This housing carries the vertical swivel from which a microscope head hangs. Datum: the swivel axis and the housing's lower face, z up; angles from +x.

- Two angular contact bearings, 20 × 42 × 12: one from z = 0, the other up to z = 27, with a 3 mm ring between the inner rings.
- Top: a flat bracket at z = 49. Four M4 screws come down through it on Ø72, at 45°, 135° and so on.
- A brake's armature, Ø59, turns above z = 47; its Ø40 clamping hub reaches down to z = 36.
- The hub's M4 screw, head Ø7, must go in from the side: at z = 40.5, along the 127° direction, 14 mm off the axis toward 37°.
- A Ø6 stop pin on the shaft, at radius 31, rises to z = 4. Travel: ±170° about 37°.
- Load: 22 kg hanging, and a tilting moment of 35 N m.
- 100 a year.

Bearings, brake and bracket share one axis, so I turn the housing from aluminium 6061 and mill only what isn't round. The outside is Ø80: the M4 threads on Ø72, 14 mm deep, then have 2 mm of metal outside them.

Both bearing seats are 12 mm deep, with a 3 mm land of Ø37 between them. It catches 2.5 mm of each outer ring and carries the hanging load. Above z = 27 the bore opens to Ø61, so the Ø59 armature and its hub turn freely.

The stop is a groove in the lower face, 6.4 mm wide and 5 deep, whose ends meet the pin at ±170°. It leaves 5.8 mm of wall outside and 6.8 toward the bearing. A Ø8 hole passes the clamp screw and its key. As it enters the round side 14 mm off centre, a drill would wander, so a Ø10 flat is milled first.

The part in CadQuery (millimetres):

```python
"""Hanger housing. Here z is the height above the floor: the lower face, the brief's z = 0, lies at HANG_Z = 1636."""

import math
import cadquery as cq


def polar(r, angle, centre=(0, 0)):
    return centre[0] + r * math.cos(math.radians(angle)), centre[1] + r * math.sin(math.radians(angle))


PITCH = {2: 0.4, 2.5: 0.45, 3: 0.5, 4: 0.7, 5: 0.8, 6: 1, 8: 1.25, 10: 1.5, 20: 2.5, 24: 3}
BEARINGS = {6804: (20, 32, 7), 6902: (15, 28, 7), 6206: (30, 62, 16), 7004: (20, 42, 12)}
LEAD_IN = 0.5
BEARING_FIT = 0.01
BRAKES = {72: (150, 137, 6, 120, 62, 28, 62), 36: (125, 112, 6, 100, 52, 22, 82), 9: (80, 72, 4, 60, 22, 22, 0)}
TIP_BOTTOM_Z = 1705
BRACKET_Z = 1685
HANG_TURN = 37
HANG_RANGE = 170
HANG_D = 80
HANG_STOP_R = 31
HANG_STOP_PIN = 6
BEAM_Z, BEAM_T, HANG_FLANGE_T = 1586, 37, 12
HANG_Z = BEAM_Z + BEAM_T + HANG_FLANGE_T + 1
HANG_SPACER = 3
HANG_SEATS = HANG_Z + 2 * BEARINGS[7004][2] + HANG_SPACER
ARMATURE_HUB = 11
HUB_SCREW = (14, 6, -6.5)
KEY_WAY, KEY_SPOT = 8, (10, 35)  # the way to that screw, and the spot face on which it starts: diameter, and distance from the axis
NECK_FOOT = TIP_BOTTOM_Z - BRAKES[9][5] - ARMATURE_HUB


def pin_groove(r, pin, start, end, depth, z, play=0.4):
    """The groove in which a stop pin runs from one angle to the other."""
    short = math.degrees(play / 2 / r)
    middle = (start + end) / 2
    start, end = start + short, end - short
    half = (pin + play) / 2
    return (
        cq.Workplane("XY", origin=(0, 0, z))
        .moveTo(*polar(r + half, start))
        .threePointArc(polar(r + half, middle), polar(r + half, end))
        .threePointArc(polar(half, end + 90, polar(r, end)), polar(r - half, end))
        .threePointArc(polar(r - half, middle), polar(r - half, start))
        .threePointArc(polar(half, start - 90, polar(r, start)), polar(r + half, start))
        .close()
        .extrude(depth)
    )


bore, outside, width = BEARINGS[7004]
r, room = (outside - BEARING_FIT) / 2, BRAKES[9][3] / 2 + 0.5

# the profile (r, z), with its lead-ins
housing = (
    cq.Workplane("XZ")
    .polyline([
        (r + LEAD_IN, HANG_Z),
        (HANG_D / 2 - LEAD_IN, HANG_Z),
        (HANG_D / 2, HANG_Z + LEAD_IN),
        (HANG_D / 2, BRACKET_Z - LEAD_IN),
        (HANG_D / 2 - LEAD_IN, BRACKET_Z),
        (room + LEAD_IN, BRACKET_Z),
        (room, BRACKET_Z - LEAD_IN),
        (room, HANG_SEATS),
        (r + LEAD_IN, HANG_SEATS),
        (r, HANG_SEATS - LEAD_IN),
        (r, HANG_SEATS - width),
        (r - 2.5, HANG_SEATS - width),
        (r - 2.5, HANG_Z + width),
        (r, HANG_Z + width),
        (r, HANG_Z + LEAD_IN),
    ])
    .close()
    .revolve(360, (0, 0), (0, 1))
)

# tapped holes; each has three pitches of core hole beyond its thread
for d, depth in ((4, 14), (round(4 - PITCH[4], 1), 14 + 3 * PITCH[4])):
    housing = (
        housing.faces(">Z")
        .workplane(origin=(0, 0, BRACKET_Z))
        .polarArray(BRAKES[9][1] / 2, 45, 360, 4)
        .hole(d, depth)
    )

housing = housing.cut(
    pin_groove(HANG_STOP_R, HANG_STOP_PIN, HANG_TURN - HANG_RANGE, HANG_TURN + HANG_RANGE, 5, HANG_Z)
)

# the way to the clamping hub's screw
spot = cq.Workplane("XZ", origin=(HUB_SCREW[0], KEY_SPOT[1], NECK_FOOT + ARMATURE_HUB + HUB_SCREW[2]))
spot_face = spot.circle(KEY_SPOT[0] / 2).extrude(-(HANG_D / 2 - KEY_SPOT[1]))
key_way = spot.circle(KEY_WAY / 2).extrude(13)
for tool in (spot_face, key_way):
    housing = housing.cut(tool.rotate((0, 0, 0), (0, 0, 1), HANG_TURN))

result = housing
```
